Four flexible lines run in a rolling loop between an instrument's base and a carriage that travels 58 mm. One of these pieces guides and holds them at each end of the loop; the upper one hangs turned over. The lines lie side by side, 6 mm apart: a 2 mm earth lead at -9 mm from the middle, two 4 mm cables at -3 and 9 mm, and a 4 mm tube at 3 mm. A flat clamp plate, 10 mm long with 3.4 mm holes 15.5 mm either side of the middle, presses them down. The base and the carriage's bracket have M3 screw holes at the same 15.5 mm. The lines must not chafe, cross or slip, and the tube must stay open. At 300 instruments a year, 600 are needed.

As the carriage moves 58 mm, the point where the loop lifts off shifts by half of that, 29 mm. The guide is therefore 50 mm long: 10 mm under the clamp and 40 mm of lane ahead of it.

Each lane is 0.5 mm wider than its line, so the line can lift out freely, and 0.3 mm shallower, so a flat clamp grips all four by the same amount without closing the tube. Walls of at least 1.5 mm keep them from crossing.

I mill it from 6061, 39 mm wide and 8 mm thick, which leaves 4.3 mm under the deepest lane. All the lanes are open channels cut from one side, and tumbling rounds their edges against chafing.

Six M3 threads go right through. The middle pair fastens the guide, and a pair at each end lets the clamp go at either one. One piece then serves both places, upright or turned over.

CAD program (build123d, mm):

```python
"""Loop guide."""

from build123d import *

PITCH = {2: 0.4, 2.5: 0.45, 3: 0.5, 4: 0.7, 5: 0.8}  # ISO 261 coarse
CABLE_D = 4
EARTH_D = 2
LANES = {"earth": (-9, EARTH_D), "encoder": (-3, CABLE_D), "tube": (3, CABLE_D), "motor": (9, CABLE_D)}  # place across the guide, diameter
LANE_PLAY, LANE_GRIP = 0.5, 0.3  # a lane is so much wider than its line, and so much shallower, for the clamp to grip
GUIDE_W = 39
GUIDE_L = 50
GUIDE_T = 8
GUIDE_SCREW_X = 15.5
CLAMP_L = 10
CLAMP_Y = (GUIDE_L - CLAMP_L) / 2  # both ends are tapped for it, since the upper guide hangs turned over
GUIDE_SCREWS = [(s * GUIDE_SCREW_X, 0) for s in (-1, 1)]
GUIDE_HOLES = [(x, y) for x, _ in GUIDE_SCREWS for y in (-CLAMP_Y, 0, CLAMP_Y)]
HIGH = (Align.CENTER, Align.CENTER, Align.MAX)


def over(points, z):
    return [Location((u, v, z)) for u, v in points]


def tapped(places, d, deep=None):
    """A thread at its major diameter; a blind one is drilled three pitches deeper."""
    with Locations(*places):
        Hole(d / 2, deep)
        if deep:
            Hole((d - PITCH[d]) / 2, deep + 3 * PITCH[d])


def plate(us, vs, radius=0):
    with BuildSketch() as outline:
        with Locations((sum(us) / 2, sum(vs) / 2)):
            Rectangle(us[1] - us[0], vs[1] - vs[0])
        if radius:
            fillet(outline.vertices(), radius)
    return outline.sketch


def both(size):
    return -size / 2, size / 2


def guide_outline():
    return plate(both(GUIDE_W), both(GUIDE_L), 2)


with BuildPart() as guide:
    extrude(guide_outline(), amount=GUIDE_T)
    for x, d in LANES.values():
        with Locations((x, 0, GUIDE_T)):
            Box(d + LANE_PLAY, GUIDE_L, d - LANE_GRIP, align=HIGH, mode=Mode.SUBTRACT)
    tapped(over(GUIDE_HOLES, GUIDE_T), 3)

result = guide.part
```
